The driver board of a small stepper motor, 24 V and 1 A a phase, needs a cover that also sheds its heat. It rides on a tilting head on a dry shop floor. The datum is the middle of the board's outer face: x right, y up, z outward.

- Board: 50 x 44 mm, with corners cut off. M3 x 14 screws at x ±21, y ±14 pass through cover and board and need 4.9 mm of thread behind the 1.6 mm board.
- Two plug sockets along the top edge, from x −17 to 16, y 13 upward, 4.8 mm high; the plugs pull out upward.
- Terminal block at the right edge, x 17 to 25, y ±7, 9 mm high, wired from the right and screwed from the front.
- Lamp, 3 mm, at x 7, y −17, 10.5 mm high.
- At full tilt the work comes near: stay above y −28 and within z 11.

We build 30 a year.

Heat points to metal, and 30 a year to milling from plate rather than a die casting. I use 6061-T6, tumbled and anodised all over.

The lid is an octagon 51 mm across that ends at z 10.5, level with the lamp. A 6.5 mm deep pocket clears the components and leaves a 4 mm roof. Only four corner pads touch the board; the rim stays 0.6 mm off it, so it can't short a track.

Seven grooves, 2 mm wide and 2.5 mm deep at 3 mm pitch, leave 1 mm fins and add 5 mm of cooling perimeter each. The roof under them is still 1.5 mm. Two short grooves fill the space at the lower right.

Notches through the top and right edges let plugs, wires and a screwdriver in with the lid on. Counterbores 3 mm deep sink the screw heads and set the M3 x 14 screws' reach. A 4.2 mm hole shows the lamp.

Two 3 mm layers of soft thermal pad, 10 mm square and 3 W/m K, lead the driver chip's heat to the roof. With only air there, little of it would reach the fins: over a chip 10 mm square and 1 mm high, that is 5.5 mm of air, or 0.0055 / (0.026 x 0.0001) = 2100 K/W. The layers go on the parts list, and are laid on the chip before the lid. Its screws squeeze them to 5.5 mm between chip and roof, which brings it down to 0.0055 / (3 x 0.0001), or about 18 K/W. A chip of another height needs a pad to match.

CAD program (CadQuery, mm):

```python
"""Driver lid. The finned cover; origin in the middle of the board's outer face."""

import cadquery as cq

SIDES = (-1, 1)
CLEAR = {2: 2.4, 2.5: 2.9, 3: 3.4, 4: 4.5, 5: 5.5, 6: 6.6, 8: 9, 10: 10.4}
SINK = {3: 6, 4: 8, 5: 9.5, 6: 11}  # counterbores for ISO 4762 heads
BOARD_HOLES = [(a * 21, b * 14) for a in SIDES for b in SIDES]
DRIVER_W = 51
DRIVER_CORNER = 8
LID_T = 10.5
LID_ROOM = 6.5  # over the driver chip, two layers of soft thermal pad fill it
LID_SINK = 3
PAD_X = 18.6
FIN_X, FIN_GAP, FIN_DEPTH, SHORT_FIN_X, SHORT_FIN_Y = [-16 + 3 * k for k in range(7)], 2, 2.5, (11, 14), -12
LAMP_AT = (7, -17)


def both(half):
    return -half, half


def block(x, y, height, radius=0):
    """A block between limits, standing on z = 0, with its upright edges rounded."""
    body = (
        cq.Workplane("XY")
        .center(sum(x) / 2, sum(y) / 2)
        .rect(x[1] - x[0], y[1] - y[0])
        .extrude(height)
    )
    return body.edges("|Z").fillet(radius) if radius else body


def board_pads(height):
    """The four pads that press on the board's outer face."""
    return (
        cq.Workplane("XY")
        .rarray(PAD_X + half, 28, 2, 2)
        .rect(half - PAD_X, 6)
        .extrude(height)
    )


half = DRIVER_W / 2
part = (
    cq.Workplane("XY", origin=(0, 0, 0.6))
    .rect(DRIVER_W, DRIVER_W)
    .extrude(LID_T - 0.6)
    .edges("|Z")
    .chamfer(DRIVER_CORNER)
    .cut(block(both(18), both(half - 3), LID_ROOM, 3.5))
    .union(board_pads(1))
)

# openings for the plugs and the terminal block
part = (
    part.cut(block(both(19.5), (11.5 + 6, half + 9), LID_T))
    .cut(block(both(17), (12, half + 9), LID_T, 3.5))
    .cut(block((16.5, half + 9), both(9), LID_T, 3.5))
)

fins = (
    cq.Workplane("XY", origin=(0, 0, LID_T))
    .pushPoints([(x, 0) for x in FIN_X])
    .rect(FIN_GAP, DRIVER_W + 2)
    .extrude(-FIN_DEPTH)
)
short_fins = (
    cq.Workplane("XY", origin=(0, 0, LID_T))
    .pushPoints([(x, -half) for x in SHORT_FIN_X])
    .slot2D(2 * (SHORT_FIN_Y + half) + FIN_GAP, FIN_GAP, 90)
    .extrude(-FIN_DEPTH)
)
part = part.cut(fins).cut(short_fins)

result = (
    part.faces(">Z")
    .workplane(origin=(0, 0, LID_T))
    .pushPoints(BOARD_HOLES)
    .cboreHole(CLEAR[3], SINK[3], LID_SINK)
    .faces(">Z")
    .workplane(origin=(0, 0, LID_T))
    .pushPoints([LAMP_AT])
    .hole(4.2)
)
```
